- In a robot's claw, joins a link that swings in the level plane to one that rocks upright.
- Datum: the upright axis of the level link, at the knuckle's mid-height; x outward along the finger.
- The level link hangs below on a shoulder screw with 7 mm of M3 thread. A 9 mm washer lies between.
- The upright link turns about a level pin at x = 12. It is 12 mm thick, and its end has a radius of 4.5 mm round the pin.
- The pin is 3.97 mm in diameter, with a head and a clip that hold a width of 24 mm.
- Load at stall: up to 160 N along the finger, and 53 N across it.
- Abrasive dust. Twenty-seven are needed a year.

Two axes at right angles only 12 mm apart, with a thread on one and a fork on the other, call for a small solid block. I mill it from 6061-T6. A printed nylon one would have to hold an M3 thread against a side load of 160 N.

The block is 24 mm wide, the width that the pin holds, and 8 mm high, which takes the screw's 7 mm of thread. The fork's slot is 12.5 mm for the 12 mm link, and leaves two cheeks of 5.75 mm. Both are reamed to 4 mm in one pass, so that the pin goes through without binding.

The slot's root is at x = 5. The link's round end comes to 7.5, so it turns with 2.5 mm to spare, and 3.5 mm of metal stays between slot and thread. The slot's inner corners have a 2.2 mm radius, which a 4 mm cutter can make. The back corners are rounded at 4.5 mm.

The part in FreeCAD (millimetres):

```python
"""Knuckle."""

import FreeCAD as App
import Part
from FreeCAD import Vector

LINK_W = 9
PIN_D = 4
SHORT_LINK_T = 12
KNUCKLE, KNUCKLE_H, KNUCKLE_SLOT, KNUCKLE_ROOT, KNUCKLE_CORNER = 12, 8, SHORT_LINK_T + 0.5, 5, 2.2
LEVER_T = 24


def make_knuckle():
    """Joins the level links to the upright ones: a shoulder screw at the origin, a level pin in its fork."""
    knuckle = Part.makeBox(KNUCKLE + LINK_W, LEVER_T, KNUCKLE_H,
                           Vector(-LINK_W / 2, -LEVER_T / 2, -KNUCKLE_H / 2))
    corners = [e for e in knuckle.Edges
               if abs(e.CenterOfMass.z) < 1e-6 and e.CenterOfMass.x < 0]
    knuckle = knuckle.makeFillet(LINK_W / 2, corners)

    slot = Part.makeBox(2 * KNUCKLE, KNUCKLE_SLOT, KNUCKLE_H,
                        Vector(KNUCKLE_ROOT, -KNUCKLE_SLOT / 2, -KNUCKLE_H / 2))
    slot = slot.makeFillet(KNUCKLE_CORNER, [e for e in slot.Edges if abs(e.CenterOfMass.z) < 1e-6])

    screw = Part.makeCylinder(3 / 2, 2 * KNUCKLE_H, Vector(0, 0, -KNUCKLE_H))  # M3
    pin = Part.makeCylinder(PIN_D / 2, 2 * LEVER_T, Vector(KNUCKLE, -LEVER_T, 0), Vector(0, 1, 0))  # reamed
    return knuckle.cut(slot).cut(screw).cut(pin)


result = make_knuckle()
Part.show(result)
```
